This link joins a robot's shoulder to its elbow; 400 a year. Zero is the shoulder axis on the shoulder reducer's face, z towards the elbow, y towards the column.

Shoulder reducer: 130 mm spigot, twelve M10 screws on 164 mm. Elbow reducer: axis at z = 770, face at y = 34, 76 mm spigot, twelve M8 on 102 mm. Both have three groups of four screws, 20° apart, one group facing the other joint. Screws enter from outside.

Buffers on the column, at 139 mm radius and y = 13 to 37, must be struck 22 mm either side of the centreline, with 19 kN. An elbow stop pin needs an 18 mm bore, 28 deep, 124 mm from the elbow axis, 61.5° below forward. Hose clamps (two M5, 47 mm apart) sit outside at z = 150 and 668. Zeroing gauges enter two 4 mm reamed holes, 7 deep: one faces the column on the centreline at z = 134, the other faces rearward at y = 24, z = 770. Outside, each hub needs an M8 grease outlet, and the link five M8 threads for accessories.

Peak torques are 2,690 N m at the shoulder and 1,020 at the elbow. The arm swings, so weight counts. Wet hall; no hard tooling.

Weight and 400 a year without hard tooling point to a sand casting in A356-T6, painted. The link is a hollow box with 10 mm walls, tapering from about 200 mm wide near the shoulder to 150 by 72 mm near the elbow. There, even the whole 2,690 N m gives about 20 MPa, so the casting has strength in hand.

Two 50 mm windows in the inner face hold the core and are plugged afterwards. Each hub has two curved pockets, which let the screws in from outside and keep their grip short. Both hubs are bored in one holding, so that the axes stay parallel.

The striker is cast on, 44 mm across and 33 mm high. It overlaps the buffers by 20 mm and clears the column by 4 mm. At its root, 19 kN on a 23 mm lever gives about 43 MPa. The stop pin's bore sits in a round ear below the elbow hub, at the front edge of the box.

The model, in CadQuery:

```python
"""Lower arm. The shoulder reducer's face, the brief's y = 0, is at y = -132 here; x and z are the same."""

import math
import cadquery as cq

FRONT = (1, 0, 0)
REAR = (-1, 0, 0)
FAR = (0, 1, 0)
NEAR = (0, -1, 0)
THREAD_PITCH = {3: 0.5, 4: 0.7, 5: 0.8, 6: 1, 8: 1.25, 10: 1.5, 12: 1.75, 16: 2, 32: 1.5}
CLEARANCE = {3: 3.4, 4: 4.5, 5: 5.5, 6: 6.6, 8: 9, 10: 11, 12: 13.5, 16: 17.5}
COUNTERBORE = {3: 6.5, 4: 8, 5: 10, 6: 11, 8: 15, 10: 18, 12: 22}
WASHERS = {6: (6.4, 12, 1.6), 8: (8.4, 16, 1.6), 10: (10.5, 20, 2), 16: (17, 30, 3)}  # ISO 7089
STOCK, DRAFT, BLEND, LEAD_IN = 3, 1.5, 4, 0.5  # on castings: machining stock, draft in degrees, inside radius; chamfer of every seat
SLOPE = math.tan(math.radians(DRAFT))
CORD = 2.5
SQUEEZED = 0.8
GAUGE_HOLE = (4, 7)  # each axis is zeroed by a gauge that enters a reamed hole in each of its two links


def facing(way, x=0, y=0, z=0):
    """The plane through a point that looks along an axis."""
    return cq.Plane((x, y, z), FAR if way[0] else FRONT, way)


def polar(radius, angle, centre=(0, 0)):
    return centre[0] + radius * math.cos(math.radians(angle)), centre[1] + radius * math.sin(math.radians(angle))


def pair(pitch, y=0):
    return [(-pitch / 2, y), (pitch / 2, y)]


CENTRE = [(0, 0)]
ARM_LENGTH = 770
HUB_ANGLES = [90 + 120 * group + 20 * (k - 1.5) for group in range(3) for k in range(4)]  # three groups of four, between the crankshafts
J2_REDUCER = dict(face=40, spigot=130, radius=82, spots=[polar(82, a) for a in HUB_ANGLES], size=10, grip=22)
J3_REDUCER = dict(face=27, spigot=76, radius=51, spots=[polar(51, -a) for a in HUB_ANGLES], size=8, grip=20)
CYCLOID_SPIGOT = 4
CHEEK_FACE = -92
J2_STOP = dict(striker=(32, 44), striker_at=142, striker_high=33, corner=4, gauge_at=134)
ARM_ROWS = [(15, -104, 104, -190, -127, 26), (140, -108, 92, -203, -127, 30), (265, -103, 84, -201, -116, 30), (390, -93, 79, -192, -106, 28),
            (515, -84, 75, -182, -101, 26), (640, -77, 73, -172, -100, 22), (762, -71, 71, -160, -100, 14)]
ARM = dict(parting=-142, corner=10, wall=10, hollow=112, windows=(265, 515), window_d=50, window_seat=(-118, -103), cap_d=58)
SHOULDER_HUB = dict(z=0, d=220, faced=224, face=CHEEK_FACE - J2_REDUCER["face"], rim=-182, boss_d=128, boss=-194, trough=32, way=90, room=(96, -178), port=0)
J3_FACE = -71
ELBOW_HUB = dict(z=ARM_LENGTH, d=152, faced=300, face=J3_FACE - J3_REDUCER["face"], rim=-154, boss_d=70, boss=-163, trough=26, way=-90, room=(44, -146), port=10)
J3_STOP = dict(pin=18, deep=28, radius=124, angle=-61.5, ear=33)
ELBOW_STOP = polar(J3_STOP["radius"], J3_STOP["angle"], (0, ARM_LENGTH))  # x, z
ARM_PADS = [(12, -205, 150), (6, -174, 668)]  # for the hose clamps
ARM_PAD = dict(wide=70, high=32, deep=16, corner=8)
ACCESSORY_BOLTS = [(46, -193, 355), (48, -176, 575), (-42, -175, 585), (62, -200.5, 150), (-34, -201, 183)]  # M8
HOSE_CLAMP = dict(spots=pair(47), size=5, length=40, grip=32)
HUBS = [(SHOULDER_HUB, J2_REDUCER), (ELBOW_HUB, J3_REDUCER)]


def spin(on, outside):
    """Revolves the section between the axis and a rising line of (radius, height)."""
    section = [(0, outside[0][1]), *outside, (0, outside[-1][1])]
    solid = cq.Workplane("XZ").polyline(section).close().revolve(360, (0, 0, 0), (0, 1, 0))
    return solid.val().moved(cq.Location(on))


def oblong(wide, high, corner):
    return cq.Sketch().rect(wide, high).vertices().fillet(corner).reset()


def disc(d):
    return cq.Sketch().circle(d / 2)


def parted(z, x0, x1, y0, y1, corner0, corner1):
    """The outline of a rounded section of a casting, widest at its parting line."""
    parting = ARM["parting"]
    in0, in1 = (parting - y0) * SLOPE, (y1 - parting) * SLOPE
    points = [(x0 + in0, y0), (x1 - in0, y0), (x1, parting), (x1 - in1, y1), (x0 + in1, y1), (x0, parting), (x0 + in0, y0)]
    sketch = cq.Sketch().polygon(points).vertices("<Y").fillet(corner0).reset().vertices(">Y").fillet(corner1).reset()
    return sketch.faces().val().outerWire().moved(cq.Location(cq.Vector(0, 0, z)))


def boss(on, sketch, high, edge=0, draft=DRAFT):
    """A drafted pad with a rounded top edge, as a solid to add or take away."""
    pad = cq.Workplane("XY").placeSketch(sketch).extrude(high, taper=draft)
    if edge:
        pad = pad.faces(">Z").edges().fillet(edge)
    return pad.val().moved(cq.Location(on))


def drill(on, d, depth, spots=CENTRE):
    """Round holes below a plane."""
    return cq.Workplane(on).pushPoints(spots).circle(d / 2).extrude(-depth)


def sink(on, d, height, spots=CENTRE):
    """Clears what stands above a plane."""
    return cq.Workplane(on).pushPoints(spots).circle(d / 2).extrude(height)


def seat(on, d, deep):
    """A bore with a lead-in chamfer."""
    return spin(on, [(d / 2, -deep), (d / 2, -LEAD_IN), (d / 2 + LEAD_IN, 0)])


def arc_slot(on, radius, angle, span, wide):
    """The outline of a round-ended slot along an arc."""
    first, last = angle - span / 2, angle + span / 2
    outer, inner = radius + wide / 2, radius - wide / 2
    return (
        cq.Workplane(on)
        .moveTo(*polar(outer, first))
        .threePointArc(polar(outer, angle), polar(outer, last))
        .threePointArc(polar(wide / 2, last + 90, polar(radius, last)), polar(inner, last))
        .threePointArc(polar(inner, angle), polar(inner, first))
        .threePointArc(polar(wide / 2, first - 90, polar(radius, first)), polar(outer, first))
        .close()
        .val()
    )


def troughs(hub, unit):
    """The two curved cast pockets in which a hub's screws sit: one group under the arm's beam, two round the boss."""
    floor, pockets = hub["face"] - unit["grip"], []
    for angle, span in ((hub["way"], HUB_ANGLES[3] - HUB_ANGLES[0]), (hub["way"] + 180, HUB_ANGLES[-1] - HUB_ANGLES[4])):
        outlines = [arc_slot(facing(NEAR, 0, y, hub["z"]), unit["radius"], angle, span, hub["trough"] + 2 * (floor - y) * SLOPE)
                    for y in (floor, floor - 70)]
        pockets.append(cq.Solid.makeLoft(outlines, True))
    return pockets


def lower_arm_skin():
    parting, wall = ARM["parting"], ARM["wall"]
    rows = [parted(z, x0, x1, y0, y1, corner, ARM["corner"]) for z, x0, x1, y0, y1, corner in ARM_ROWS]
    skin = cq.Workplane(obj=cq.Solid.makeLoft(rows))
    for hub, unit in HUBS:
        near, r = cq.Plane((0, parting, hub["z"]), (0, 0, -hub["way"]), NEAR), hub["d"] / 2
        low, high = parting - hub["face"] - STOCK, parting - hub["rim"]
        skin = skin.union(spin(near, [(r + low * SLOPE, low), (r, 0.5), (r - high * SLOPE, high - 3), (r - high * SLOPE - 3, high)]))
        skin = skin.union(boss(near, disc(hub["boss_d"]), parting - hub["boss"], 7))
        for pocket in troughs(hub, unit):
            skin = skin.cut(pocket)
    wide, high, deep = ARM_PAD["wide"], ARM_PAD["high"], ARM_PAD["deep"]
    for x, y, z in ARM_PADS:
        base = facing(NEAR, x, y + deep / 2, z)
        skin = skin.union(boss(base, oblong(wide, high, ARM_PAD["corner"]), deep / 2 + 2, draft=5))
        # the inside corner round the pad, below its top edge
        dx, dz = wide / 2 + 1, high / 2 + 1
        foot = cq.selectors.BoxSelector((x - dx, y - 1, z - dz), (x + dx, y + deep / 2, z + dz), boundingbox=True)
        skin = skin.edges(foot).fillet(BLEND / 2)
    high, wide = J2_STOP["striker"]
    striker = facing(FAR, 0, SHOULDER_HUB["face"] - 8, J2_STOP["striker_at"])
    skin = skin.union(boss(striker, oblong(wide, high, J2_STOP["corner"]), J2_STOP["striker_high"] + 8, 2))
    x, z = ELBOW_STOP
    skin = skin.union(boss(facing(FAR, x, parting, z), disc(J3_STOP["ear"]), ELBOW_HUB["face"] + STOCK - parting))
    return skin.union(boss(facing(NEAR, x, parting, z), disc(J3_STOP["ear"]), wall, wall - 2))


def lower_arm_room():
    w = ARM["wall"]
    rows = [parted(z, x0 + w, x1 - w, y0 + w, y1 - w, corner - w, ARM["corner"] / 3)
            for z, x0, x1, y0, y1, corner in [(ARM["hollow"], *ARM_ROWS[1][1:]), *ARM_ROWS[2:-1]]]
    room = cq.Workplane(obj=cq.Solid.makeLoft(rows))
    for z in ARM["windows"]:
        room = room.union(boss(facing(FAR, 0, ARM["parting"], z), disc(ARM["window_d"] - 5), 70))
    behind_striker = facing(NEAR, 0, SHOULDER_HUB["face"], J2_STOP["striker_at"] - 10)
    return room.cut(boss(behind_striker, oblong(J2_STOP["striker"][1] + w, 64, 16), 2 * w, 4))


def hub_room(hub):
    d, end = hub["room"]
    return boss(facing(NEAR, 0, hub["face"] + STOCK, hub["z"]), disc(d), hub["face"] + STOCK - end, 6)


arm = lower_arm_skin().cut(lower_arm_room()).cut(hub_room(SHOULDER_HUB)).cut(hub_room(ELBOW_HUB))

for hub, unit in HUBS:
    floor = hub["face"] - unit["grip"]
    _, washer_d, thick = WASHERS[unit["size"]]
    on = facing(FAR, 0, hub["face"], hub["z"])
    arm = (
        arm.cut(drill(facing(NEAR, 0, floor, hub["z"]), CLEARANCE[unit["size"]], unit["grip"], unit["spots"]))
        .cut(sink(on, hub["faced"], 3 * STOCK))
        .cut(seat(on, unit["spigot"], CYCLOID_SPIGOT + SQUEEZED * CORD))
        .cut(sink(facing(NEAR, 0, floor + thick, hub["z"]), washer_d + 1, STOCK, unit["spots"]))
        .cut(drill(facing(NEAR, 0, hub["boss"], hub["z"] + hub["port"]), 8, 18))  # grease outlet
    )

arm = arm.cut(seat(facing(FAR, ELBOW_STOP[0], ELBOW_HUB["face"], ELBOW_STOP[1]), J3_STOP["pin"], J3_STOP["deep"]))

for y, z in zip(ARM["window_seat"], ARM["windows"]):
    on = facing(FAR, 0, y, z)
    arm = arm.cut(sink(on, ARM["cap_d"] + 2, 6)).cut(seat(on, ARM["window_d"], ARM["wall"] + 3))

for pad in ARM_PADS:
    arm = arm.cut(sink(facing(NEAR, *pad), ARM_PAD["wide"] + 8, STOCK))

for spot in ACCESSORY_BOLTS:
    on = facing(NEAR, *spot)
    arm = arm.cut(sink(on, COUNTERBORE[8], 4)).cut(drill(on, 8, ARM["wall"] + 4))

# hose clamp threads: through at the lower pad, blind at the upper one
size, spots = HOSE_CLAMP["size"], HOSE_CLAMP["spots"]
pitch = THREAD_PITCH[size]
blind = HOSE_CLAMP["length"] - HOSE_CLAMP["grip"] + 2 * pitch
lower_pad, upper_pad = [facing(NEAR, *pad) for pad in ARM_PADS]
arm = (
    arm.cut(drill(lower_pad, size, ARM["wall"] + 4, spots))
    .cut(drill(upper_pad, size, blind, spots))
    .cut(drill(upper_pad, size - pitch, blind + 2 * pitch, spots))
)

arm = (
    arm.cut(drill(facing(FAR, 0, SHOULDER_HUB["face"] + J2_STOP["striker_high"], J2_STOP["gauge_at"]), *GAUGE_HOLE))
    .cut(drill(facing(REAR, -ELBOW_HUB["d"] / 2, ELBOW_HUB["face"] - 10, ARM_LENGTH), *GAUGE_HOLE))
)

result = arm
```
